A stop button on an outdoor machine slides 3 mm down in a guide tube, and two Hall switches must notice it. Design the piece that carries their magnet on the button's stem and stops the button at the top.

Datum: the guide's lower end, on its axis, z up. The guide is 10.2 mm outside there and 10.7 mm at z 15. The stem, 5.6 mm thick, ends at z −0.6 and has a 2.45 mm hole, 12 deep, up its middle. The magnet is a ring of 20 × 15 × 3 mm; its underside belongs at z 12 when the button is up. The switches hang under a circuit board at z 16, 12.8 mm from the axis.

A spring pushes the button up with 9 N at rest and 16 N when pressed. Blows on the button land elsewhere. 4,000 a year.

The magnet belongs 12 mm above the guide's lower end, beside the guide, so the carrier is a thimble that reaches up round the guide. It clears the tube by about 0.4 mm all round and never rubs.

Its floor is 2 mm thick and meets the guide's end: that is the upper stop, and 9 N is a light load for it. A pocket 0.6 mm deep in the floor centres it on the stem. A 2.9 mm tapping screw from below holds it, through a 3.2 mm hole.

Outside, a shoulder 1.5 mm wide carries the magnet at z 12. The wall above it is 14.9 mm across, slips into the 15 mm ring and has a small lead-in. The magnet is glued there. The top ends at z 15, 1 mm under the board.

ASA moulds well in this size and stands the weather. The mould parts at the magnet's shoulder, so two plates are enough.

The model, in FreeCAD:

```python
"""Magnet carrier. A thimble on the stem's end: it is the button's upper stop, and holds the magnet up round the guide, next to the Hall switches.
Heights are the whole machine's: the guide's lower end, the brief's datum, lies at z = 187."""

import math
import FreeCAD as App
import Part
from FreeCAD import Vector

DRAFT, PIN_DRAFT = 1.0, 0.5
SMALL_CLEAR_D = 3.2
STOP_TOP = 224.5
STOP_STEM_D = 6.2
STOP_CROWN_T = 3
STOP_GUIDE_FOOT = 187
STOP_GUIDE_D = 11
STOP_MAGNET_Z = 199
STOP_MAGNET_BORE = 15
MAGNET_T = 3
CARRIER_FLOOR = 2
CARRIER_PILOT = 0.6


def lean(height, angle=DRAFT):
    return height * math.tan(math.radians(angle))


def turned(profile):
    """A profile of (radius, z) revolved about z."""
    points = [Vector(r, 0, z) for r, z in profile]
    face = Part.Face(Part.makePolygon(points + points[:1]))
    return face.revolve(Vector(0, 0, 0), Vector(0, 0, 1), 360)


def stop_stem_r(z):
    return STOP_STEM_D / 2 - lean(STOP_TOP - STOP_CROWN_T - z, PIN_DRAFT)


STOP_STEM_END = STOP_GUIDE_FOOT - CARRIER_PILOT

seat, bore, top = STOP_MAGNET_BORE / 2 - 0.05, STOP_GUIDE_D / 2 + 0.3, STOP_MAGNET_Z + MAGNET_T
foot, shoulder, pocket = STOP_GUIDE_FOOT - CARRIER_FLOOR, STOP_MAGNET_Z - 1.5, stop_stem_r(STOP_STEM_END) + 0.05
carrier = turned([(SMALL_CLEAR_D / 2, foot), (seat - lean(shoulder - foot), foot), (seat, shoulder), (seat + 1.5, shoulder), (seat + 1.5, STOP_MAGNET_Z), (seat, STOP_MAGNET_Z), (seat, top - 0.4), (seat - 0.3, top),
                  (bore, top), (bore - lean(top - STOP_GUIDE_FOOT), STOP_GUIDE_FOOT), (pocket, STOP_GUIDE_FOOT), (pocket, STOP_STEM_END), (SMALL_CLEAR_D / 2, STOP_STEM_END)])

# the foot's outer rim
rim = [e for e in carrier.Edges if abs(e.CenterOfMass.z - foot) < 0.01 and e.Length > math.pi * STOP_GUIDE_D]
carrier = carrier.makeFillet(1, rim)

result = carrier
Part.show(result)
```
